Six a year, one for each sprung wheel of a robot. The ring screws along a damper's body and sets how far the spring around it is squeezed.

The damper's body has an external M18 × 1 thread. The ring has to come on over the damper's upper eye, which is a ball shape 16.6 mm across. The coil spring bears on the ring with a closed, flat end; two springs are used, 26 and 27.5 mm outside, with bores of 18.4 and 18.5 mm. At full stroke the stiffer one pushes with 1,170 N.

A fixed tube passes near the damper, so keep the ring within 38 mm across. It works indoors, in the open, and is turned by hand while a clamp holds the spring back.

The ring must carry 1,170 N on a fine thread and give both springs a full seat. I turn it from 6061-T6 bar and anodise it black. Aluminium keeps the damper light, and the thread is lightly loaded.

It is 5 mm thick, which gives five turns of the 1 mm pitch. Taking half of the thread's cylinder as the sheared area, 1,170 / (π × 18 × 5 / 2) = 8 MPa.

The outside is 29 mm, so the larger spring, at 27.5 mm, bears on its whole wire and a narrow rim stands out past it. That also stays well inside the 38 mm of room. The thread's core is about 17 mm, so the ring passes the 16.6 mm eye and can be changed without opening the damper. The outer corners have 0.4 mm chamfers.

The model, in build123d:

```python
"""Preload ring."""

from build123d import *

LEAD = 0.4
DAMPER_D = 18
RING_STEPS = [(29, 5)]


def length_of(steps):
    return sum(length for _, length in steps)


def contour(steps):
    """(radius, z) along a turned piece; the ends and the corners of plain steps are chamfered."""
    points, z = [], 0
    for k, (diameter, length) in enumerate(steps):
        r = diameter / 2
        before = r - (steps[k - 1][0] / 2 if k else 0)
        after = r - (steps[k + 1][0] / 2 if k + 1 < len(steps) else 0)
        low, high = (LEAD if k in (0, len(steps) - 1) or length > 2 else 0, ) * 2
        points += [(r - low, z), (r, z + low)] if low and before > 1.4 or k == 0 else [(r, z)]
        z += length
        points += [(r, z - high), (r - high, z)] if high and after > 1.4 else [(r, z)]
    return points


def half_section(points):
    with BuildSketch(Plane.XZ) as section:
        Polygon(*points, align=None)
    return section.sketch


def blank(steps, bore=0, lead=LEAD):
    """Half the section of a turned piece, to revolve about z."""
    top, r = length_of(steps), bore / 2
    inside = [(r + lead, top), (r, top - lead), (r, lead), (r + lead, 0)] if bore and lead else [(r, top), (r, 0)]
    return half_section(contour(steps) + inside)


steps = RING_STEPS
bore = DAMPER_D
lead = 0

with BuildPart() as sleeve:
    revolve(blank(steps, bore, lead), Axis.Z)

result = sleeve.part
```
